A robot's vacuum gripper is a shallow tray of suction cups that needs a lid. The lid closes the chamber, carries the tray and takes the hoses. It counts toward the robot's payload, so it must be light.

Positions are from the centre, x / y in mm.

- Tray: 226 × 426, with a 3 mm sealing cord along a line 202 × 402, and ribs every 55, each 6 wide, that prop the lid.
- Tray screws M4: ±107.5 / 0, ±103.75, ±207.5 and 0 / ±207.5.
- Brackets to the robot: M5 screws at ±45 / ±51.
- Hose spigots at 0 / ±132: noses of 21.7, each with four M4 screws on a 44 circle, at 45°. No nuts inside.
- Small fittings with M6 threads at 36 / 150 and ±11 / −84.
- Suction: 0.3 bar.
- 800 a year.

Mass decides the material. In 5052 aluminium at 3.04 mm the lid weighs 226 × 426 × 3.04 mm³ × 2.7 g/cm³ = 0.8 kg. The same sheet in steel would take 2.3 kg of the payload.

The ribs make so thin a lid possible. Between them it spans 49 mm, and 0.03 N/mm² of suction bends it with 0.03 × 49² / 8 = 9 N mm per mm of width, or about 6 MPa. It stays flat on the sealing cord.

It is a plain rectangle the size of the tray, laser-cut with its clearance holes and two 22 mm hose ports. The spigot and fitting threads are tapped into the sheet, because nuts would lie in the vacuum chamber. M4 gets 4.3 turns and M6 only 3. That is enough for light fittings, but they must be tightened gently. The edges are broken on the mill, since people handle the gripper.

CAD program (build123d, mm):

```python
"""Gripper lid."""

import math
from collections import namedtuple
from build123d import *

X, Y, Z = Vector(1, 0, 0), Vector(0, 1, 0), Vector(0, 0, 1)
CUT = Mode.SUBTRACT
STOCK = 3
LEAD_IN = 0.5
PITCH = {3: 0.5, 4: 0.7, 5: 0.8, 6: 1, 8: 1.25, 10: 1.5, 16: 2}
CLEAR = {3: 3.4, 4: 4.5, 5: 5.5, 6: 6.6, 8: 9, 10: 11, 16: 17.5}
Holes = namedtuple("Holes", "on points d depth kind through sink point", defaults=("drill", False, None, 0.18))  # point: the drill's cone, in diameters
Seat = namedtuple("Seat", "on steps cored", defaults=(0,))  # steps: (diameter, depth, is a fit)
Facing = namedtuple("Facing", "on d inner boss high", defaults=(0, False, 2 * STOCK + 0.5))  # boss: the inner circle stays as a spigot
Pocket = namedtuple("Pocket", "on length width r depth")
Slots = namedtuple("Slots", "on points d travel depth")  # the cutter travels along x
BackFaces = namedtuple("BackFaces", "on r sweep")  # a disc cutter comes in to r behind a flange, and swings so far each way between its four ribs
DISC_D = 32
DISC_W = 6
Sheet = namedtuple("Sheet", "t outline holes bends windows radius", defaults=((), (), (), None))  # x runs along the middle of the folded sheet


def plane(origin, z, x=None):
    return Plane(origin, x_dir=x or (Y if abs(Vector(z).X) > 0.9 else X), z_dir=z)


def polar(r, angle):
    return r * math.cos(math.radians(angle)), r * math.sin(math.radians(angle))


def circle(pcd, count, start=None):
    return [polar(pcd / 2, (180 / count if start is None else start) + 360 * k / count) for k in range(count)]


def corners(x, y):
    return [(x, y), (-x, y), (-x, -y), (x, -y)]


def oblong(x0, x1, y0, y1, r):
    return [(x0, y0, r), (x1, y0, r), (x1, y1, r), (x0, y1, r)]


def rounded(points):
    """A face through (x, y, corner radius) points."""
    with BuildSketch(mode=Mode.PRIVATE) as sketch:
        area = sum(a[0] * b[1] - b[0] * a[1] for a, b in zip(points, [*points[1:], points[0]]))
        Polygon(*[p[:2] for p in points][::1 if area > 0 else -1], align=None)
        for x, y, r in (p for p in points if len(p) > 2 and p[2]):
            fillet(sketch.vertices().sort_by_distance((x, y, 0))[0], r)
    return sketch.face()


def hull(*circles):
    """The face that a band encloses round (x, y, radius) circles, listed anticlockwise; one of negative radius presses on its back."""
    pairs = list(zip(circles, [*circles[1:], circles[0]]))
    ways = [math.degrees(math.atan2(b[1] - a[1], b[0] - a[0]) - math.acos((a[2] - b[2]) / math.dist(a[:2], b[:2]))) for a, b in pairs]
    rim = lambda c, angle: Vector(c[:2]) + Vector(polar(c[2], angle))
    edges = []
    for k, (a, b) in enumerate(pairs):
        middle = ways[k - 1] + (ways[k] - ways[k - 1]) % math.copysign(360, a[2]) / 2
        edges += [Edge.make_three_point_arc(rim(a, ways[k - 1]), rim(a, middle), rim(a, ways[k])), Edge.make_line(rim(a, ways[k]), rim(b, ways[k]))]
    return Face(Wire(edges))


def spin(outline, on=Plane.XY, mode=Mode.ADD):
    """Revolves a closed (diameter, z[, corner radius]) outline about the plane's z."""
    section = on.location * Plane.XZ.location * rounded([(p[0] / 2, *p[1:]) for p in outline])
    return revolve(section, Axis(on.origin, on.z_dir), mode=mode)


def slab(face, z0, z1, on=Plane.XY, mode=Mode.ADD):
    return extrude(on.offset(z0).location * face, z1 - z0, dir=on.z_dir, mode=mode)


def lead_ins(seat):
    """The steps of a seat as (diameter, top, depth, is a fit, chamfer)."""
    tops, above = [0, *(s[1] for s in seat.steps)], [math.inf, *(s[0] for s in seat.steps)]
    return [(d, top, depth, fit, LEAD_IN if fit and top <= 45 and wider - d >= 5 else 0) for (d, depth, fit), top, wider in zip(seat.steps, tops, above)]


def drilled_depth(holes):
    return holes.depth + (0 if holes.through or holes.kind == "drill" else 3 * PITCH[holes.d] if holes.kind == "tap" else 1)


def drilled_d(holes):
    return round(holes.d - (PITCH[holes.d] if holes.kind == "tap" else 0.2 * (holes.kind == "ream")), 2)


def disc_paths(faces):
    return [Edge.make_three_point_arc(*(polar(faces.r + DISC_D / 2, middle + way * faces.sweep) for way in (-1, 0, 1))) for middle in range(45, 360, 90)]


def machine(*features):
    """Cuts faces, seats, pockets, slots and holes from the part that is being built."""
    for f in features:
        if isinstance(f, Facing):
            inner = f.inner if f.boss else 0
            spin([(inner, 0), (f.d, 0), (f.d, f.high), (inner, f.high)], f.on, CUT)
        elif isinstance(f, Pocket):
            slab(rounded(oblong(-f.length / 2, f.length / 2, -f.width / 2, f.width / 2, f.r)), -f.depth, 0, f.on, CUT)
        elif isinstance(f, Slots):
            for x, y in f.points:
                slab(hull((x - f.travel / 2, y, f.d / 2), (x + f.travel / 2, y, f.d / 2)), -f.depth, 2, f.on, CUT)
        elif isinstance(f, BackFaces):
            for arc in disc_paths(f):
                slab(Face(arc.offset_2d(DISC_D / 2)), 0, DISC_W, f.on, CUT)
        elif isinstance(f, Seat):
            wall = [p for d, top, depth, _, c in lead_ins(f) for p in ([(d + 2 * c, -top), (d, -top - c)] if c else [(d, -top)]) + [(d, -depth)]]
            spin([(0, 0), *wall, (0, wall[-1][1])], f.on, CUT)
        else:
            core, deep = drilled_d(f), drilled_depth(f)
            wall = [(f.sink[0], 1), (f.sink[0], -f.sink[1]), (f.d, -f.sink[1])] if f.sink else [(f.d, 1)]
            wall += [(f.d, -f.depth)] + [(core, -f.depth), (core, -deep)] * (deep > f.depth)
            drill = spin([(0, 1), *wall, (0, -deep - (0 if f.through else f.point * core))], mode=Mode.PRIVATE)
            add([f.on.location * Pos(*p) * drill for p in f.points], mode=CUT)


def bend_radius(sheet):
    return sheet.radius or sheet.t


def bend_k(sheet):
    return 0.43 if bend_radius(sheet) > sheet.t else 0.38


def allowance(sheet):
    """The flat length of a square bend."""
    return math.pi / 2 * (bend_radius(sheet) + bend_k(sheet) * sheet.t)


def unfolded(sheet, x):
    return x - (2 * bend_radius(sheet) + sheet.t - allowance(sheet)) * sum(1 if x > at else 0.5 if x == at else 0 for at, _ in sheet.bends)


def blank(sheet):
    """The flat of a sheet piece, with its holes and windows."""
    flat = lambda points: points if isinstance(points, Face) else rounded([(unfolded(sheet, p[0]), *p[1:]) for p in points])
    holes = [Wire.make_circle(d / 2, Plane((unfolded(sheet, x), y, 0))) for x, y, d in sheet.holes]
    return Face(flat(sheet.outline).outer_wire(), holes + [flat(w).outer_wire() for w in sheet.windows])


def fold(sheet):
    """Adds a sheet piece: its first leg lies on z = 0, and its square bends run along y."""
    flat, place, start, pieces = slab(blank(sheet), 0, sheet.t, mode=Mode.PRIVATE).solid(), Location(), -1000, []
    for at, angle in [*sheet.bends, (2000, 0)]:
        end = unfolded(sheet, at) - allowance(sheet) / 2
        leg = (flat & Solid.make_box(end - start, 2000, 200, Plane((start, -1000, -100)))).solid()
        pieces.append(place * leg)
        if angle:
            centre = Vector(end, 0, sheet.t + bend_radius(sheet) if angle > 0 else -bend_radius(sheet))
            pieces.append(place * Solid.revolve(leg.faces().sort_by(Axis.X)[-1], abs(angle), Axis(centre, (0, -angle, 0))))
            place *= Pos(centre) * Rot(0, -angle, 0) * Pos(-centre) * Pos(-allowance(sheet), 0, 0)
            start = end + allowance(sheet)
    add(pieces[0].fuse(*pieces[1:]) if sheet.bends else pieces[0])


BRACKET_T = 3.04


def sheet_piece(sheet, *holes):
    with BuildPart() as part:
        fold(sheet)
        machine(*holes)
    return part.part


GRIPPER_HALF = (113, 213)
ANGLE_SCREW = (45, 51)
PORT_Y, PORT_D = 132, 22
RIM_X, RIM_Y = (half - 5.5 for half in GRIPPER_HALF)
RIM_SCREWS = [(x, k * RIM_Y / 2) for x in (-RIM_X, RIM_X) for k in range(-2, 3)] + [(0, RIM_Y), (0, -RIM_Y)]
gripper_outline = oblong(-GRIPPER_HALF[0], GRIPPER_HALF[0], -GRIPPER_HALF[1], GRIPPER_HALF[1], 5)
LID = Sheet(BRACKET_T, gripper_outline, [*((*p, CLEAR[4]) for p in RIM_SCREWS), *((*p, CLEAR[5]) for p in corners(*ANGLE_SCREW)), (0, PORT_Y, PORT_D), (0, -PORT_Y, PORT_D)])
SPIGOT_HOLES = Holes(plane((0, 0, -4), -Z), circle(44, 4), CLEAR[4], 4, through=True)
VENT_AT = (-11, -84)
SWITCH_AT = (11, -84)
BLEED_AT = (36, 150)
LID_THREADS = [Holes(Plane.XY.offset(BRACKET_T), points, d, BRACKET_T, "tap", True)
    for points, d in (([(x, y + way * PORT_Y) for way in (1, -1) for x, y in SPIGOT_HOLES.points], 4), ([BLEED_AT, VENT_AT, SWITCH_AT], 6))]

result = sheet_piece(LID, *LID_THREADS)
```
